Should a bond fail, the magnets of a servo rotor must not touch the stator; a cover round them has to prevent it. Twelve magnets of 3.5 g, in two rows of six, each 24 mm long, reach out to a 22 mm circle. At each end a 22.36 mm ring, 3 mm thick, offers a seat for bonding, so the whole is 54 mm long. The stator's bore is 23.8 mm, and 0.4 mm of running gap must remain. The rotor turns at 3000 rpm and gets warm. One a motor makes 400 a year.

The stator's bore less two gaps of 0.4 mm leaves 23 mm for the outside. Everything between that and the magnets weakens the field, so the wall should be as thin as can be handled: 0.3 mm.

Strength doesn't set it. At 314 rad/s a magnet pulls outward with 0.0035 x 314² x 0.0097 = 3.3 N. Six in a row load the wall with 3.3 x 6 / 2π = 3.2 N over 7.2 mm2, under 0.5 MPa.

A magnetic sleeve would lead flux from pole to pole past the stator, so I take drawn 304 tube, sawn to 54 mm with its ends brushed. The 22.4 mm bore fits the end rings with 0.02 mm all round for adhesive. Over the magnets it leaves 0.2 mm, which is filled with epoxy.

CAD program (build123d, mm):

```python
"""Magnet sleeve."""

from build123d import *

SHEETS = 96
SHEET_T = 0.5
STACK_L = SHEETS * SHEET_T
END_RING_T = 3
SLEEVE_D = 23
SLEEVE_T = 0.3
SLEEVE_BORE, SLEEVE_L = SLEEVE_D - 2 * SLEEVE_T, STACK_L + 2 * END_RING_T
UP = (Align.CENTER, Align.CENTER, Align.MIN)
inner = SLEEVE_BORE
outer = SLEEVE_D
length = SLEEVE_L
edge = 0

with BuildPart() as ring:
    Cylinder(outer / 2, length, align=UP)
    Hole(inner / 2)
    if edge:
        chamfer(ring.edges().filter_by(GeomType.CIRCLE), edge)

result = ring.part
```
